On a horizontal guide rail run two ball blocks, 88 mm apart. This plate joins them from behind and carries a boom below. Datum: the left block's centre.

Each block is 77.5 mm long and 44 high, with four M5 threads 6 mm deep, at 18 mm left and right by 16 up and down. The boom is a level plate 10 mm thick, its top 33 mm below the datum, from 41 mm left to 109 right. Under it a slide passes from 42 left to 4 right, and a cable chain lies from 22 to 43 right, so no screw heads there.

The boom's load tips the plate with 7 N m. A belt pulls the boom along the rail with up to 680 N, 112 mm in front of the plate's middle. At the ends of travel, shock absorbers strike the plate's ends; the left one is centred on the plate's lower edge and meets the boom's end too. The boom must return to its place after repairs. 200 a year.

The boom has to be screwed to the plate's lower edge, and this sets the thickness: 12 mm leaves 3 mm on either side of an M6 thread. All four threads sit right of the chain, between 49 and 95 mm, and are spaced to miss the lower block screws' counterbores.

The belt tries to turn the boom with 680 × 0.112 = 76 N m. Two 6 mm pins, 62.5 mm apart, take that as 1,220 N each. With the pull itself the worse one sees 1,400 N, about 23 MPa over the 10 mm that it enters.

At 170 × 60 mm the plate overhangs both blocks by 2 mm, so the shock absorbers meet it and not the blocks. Eight 5.5 holes have counterbores 5.5 deep, which sink the M5 heads and leave the screws the right length for 6 mm threads.

It is 6061 for low moving mass, milled from plate in three set-ups, since its face and edge must be square, then anodised.

The model, in CadQuery:

```python
"""Carriage. Screwed to the two rail blocks, with the boom under its lower edge. Its counterbored face is z = 0, and z runs toward the blocks.
The origin is the plate's lower left corner, 41 left of the datum and 33 below it. The X and Z constants count from the machine's left side and floor, where the datum is x = 114, z = 935."""

import cadquery as cq

CLEAR = {3: 3.4, 4: 4.5, 5: 5.5, 6: 6.6, 8: 9, 12: 13}  # clearance holes
TOP_Z = 935
BLOCK_XS = (114, 202)
BLOCK_HOLES = [(x, z) for x in (-18, 18) for z in (-16, 16)]  # HGH20CA
CARRIAGE_X, CARRIAGE_LENGTH, CARRIAGE_H, CARRIAGE_T, CARRIAGE_Z = 73, 170, 60, 12, 902
CARRIAGE_BORE, CARRIAGE_BORE_DEPTH, CARRIAGE_CORNER = 10, 5.5, 5
CARRIAGE_SCREW_XS, CARRIAGE_TAP, BOOM_DOWEL, BOOM_DOWEL_XS = (163, 174, 195, 209), 14, (6, 20), (84, 146.5)
BOOM_T = 10

CARRIAGE_HOLES = [(x + dx - CARRIAGE_X, TOP_Z + dz - CARRIAGE_Z) for x in BLOCK_XS for dx, dz in BLOCK_HOLES]

result = (
    cq.Workplane("XY")
    .box(CARRIAGE_LENGTH, CARRIAGE_H, CARRIAGE_T, centered=False)
    .edges("|Z and >Y")
    .fillet(CARRIAGE_CORNER)
    .pushPoints(CARRIAGE_HOLES)
    .circle(CLEAR[5] / 2)
    .cutBlind(CARRIAGE_T)
    .pushPoints(CARRIAGE_HOLES)
    .circle(CARRIAGE_BORE / 2)
    .cutBlind(CARRIAGE_BORE_DEPTH)
    .faces("<Y")
    .workplane(origin=(0, 0, CARRIAGE_T / 2))
    .pushPoints([(x - CARRIAGE_X, 0) for x in CARRIAGE_SCREW_XS])
    .hole(6, CARRIAGE_TAP)
    .pushPoints([(x - CARRIAGE_X, 0) for x in BOOM_DOWEL_XS])
    .hole(BOOM_DOWEL[0], BOOM_DOWEL[1] - BOOM_T + 1)
)
```
